The inner end of a winch strap has a sewn loop, and this pin holds the loop in the drum. Axial positions are from the middle of the drum.

- Drum flanges of 2 mm sheet, strap-side faces at ±25.5 mm, each with a radial notch 8.4 mm wide for the pin.
- Strap 50 mm wide. Run right out, it pulls the pin outward with 5.34 kN, spread over its width. When wound, the turns press the pin onto the hub.
- The frame's wall is 36 mm from the middle on one side. The pin goes in and out there, through a 10 mm hole, when an owner changes the strap on the trailer with hand tools.
- It must not creep out sideways.
- Salt water; 50,000 a year.

The pin is a beam between the flanges. Each end carries 2670 N, and the bending moment at the middle is 2670 × 14 = 37.4 N m. At 8 mm, the size that slides in the notches with 0.4 mm play, that is 744 MPa. Plain steel would bend, so I use 23MnB4 hardened to class 10.9, which yields at about 940 MPa.

An owner must get it out, so there is no head and no riveting. An E-ring at each end, outside the flanges, can be pried off. The grooves are 5 mm in diameter and 0.8 mm wide and start 28 mm from the middle, 0.5 mm outside the sheet. They lie beyond the supports, where there is no bending.

At 62 mm long, the pin has 2.2 mm of metal beyond each groove and stays 5 mm off the frame. It is cut from wire and gets 0.5 mm chamfers, which help it find the loop. Zinc plating protects it.

CAD program (FreeCAD, mm):

```python
"""Anchor pin."""

import FreeCAD as App
import Part
from FreeCAD import Vector

DRUM_W = 51
FLANGE_T = 2
ANCHOR_D = 8
ANCHOR_L = 62
ANCHOR_LEAD = 0.5
ANCHOR_RING_D, ANCHOR_GROOVE_W = 5, 0.8  # DIN 6799 size 5
ANCHOR_RING_X = DRUM_W / 2 + FLANGE_T + 0.5  # from the middle of the drum

groove_pos = Vector(0, 0, ANCHOR_RING_X)
groove = Part.makeCylinder(ANCHOR_D, ANCHOR_GROOVE_W, groove_pos).cut(
    Part.makeCylinder(ANCHOR_RING_D / 2, ANCHOR_GROOVE_W, groove_pos)
)

pin = Part.makeCylinder(ANCHOR_D / 2, ANCHOR_L, Vector(0, 0, -ANCHOR_L / 2))
rims = [e for e in pin.Edges if isinstance(e.Curve, Part.Circle)]
pin = pin.makeChamfer(ANCHOR_LEAD, rims)
pin = pin.cut(groove)
pin = pin.cut(groove.mirror(Vector(0, 0, 0), Vector(0, 0, 1)))

result = pin
Part.show(result)
```
